On the rear pivot of a balancing cylinder, a swinging eye must stay just clear of the fixed bracket beside it. This ring sets that gap.

- It slides over a ground pin of 49.96 mm.
- One end bears on the inner ring of a spherical roller bearing, whose face runs from 50 to about 63 mm across. The other bears on the bracket's machined face.
- The two faces are to stand 26 mm apart, which leaves the eye 1 mm off the bracket.
- The eye's bore round the ring is 80 mm, and tilts slightly as the pin springs.
- An M16 screw of class 12.9 clamps the stack with about 110 kN. The ring does not turn.
- Some grease, dust and moisture.
- One per arm, 300 arms a year.

The clamp force settles the section. A drawn tube of 57.15 mm outside with a 3.3 mm wall has 558 mm² of steel, so 110 kN presses it with 197 MPa. I take 42CrMo4, which carries that with a wide margin and keeps its length when the screw is tightened again.

The tube's bore is 50.55 mm, 0.6 over the pin, so it slides on without machining. Its outside stays within the inner ring's face and leaves 11 mm all round to the eye, enough for any tilt.

Only the length needs care: too short and the eye rubs on the bracket. So the ring is sawn from tube and its ends are ground to 26 mm, flat and parallel. There are no other features.

The model, in OpenSCAD:

```openscad
// Eye spacer.

$fn = 96;

eps = 0.01;

EYE_SPACER = [57.15, 3.3, -80, -54];  // across, wall, start, end


module hoop(inner, outer, start, end) {
    translate([0, 0, start])
        difference() {
            cylinder(d = outer, h = end - start);
            translate([0, 0, -eps])
                cylinder(d = inner, h = end - start + 2 * eps);
        }
}

module spacer(across, wall, start, end) {
    hoop(across - 2 * wall, across, start, end);
}

spacer(EYE_SPACER[0], EYE_SPACER[1], EYE_SPACER[2], EYE_SPACER[3]);
```
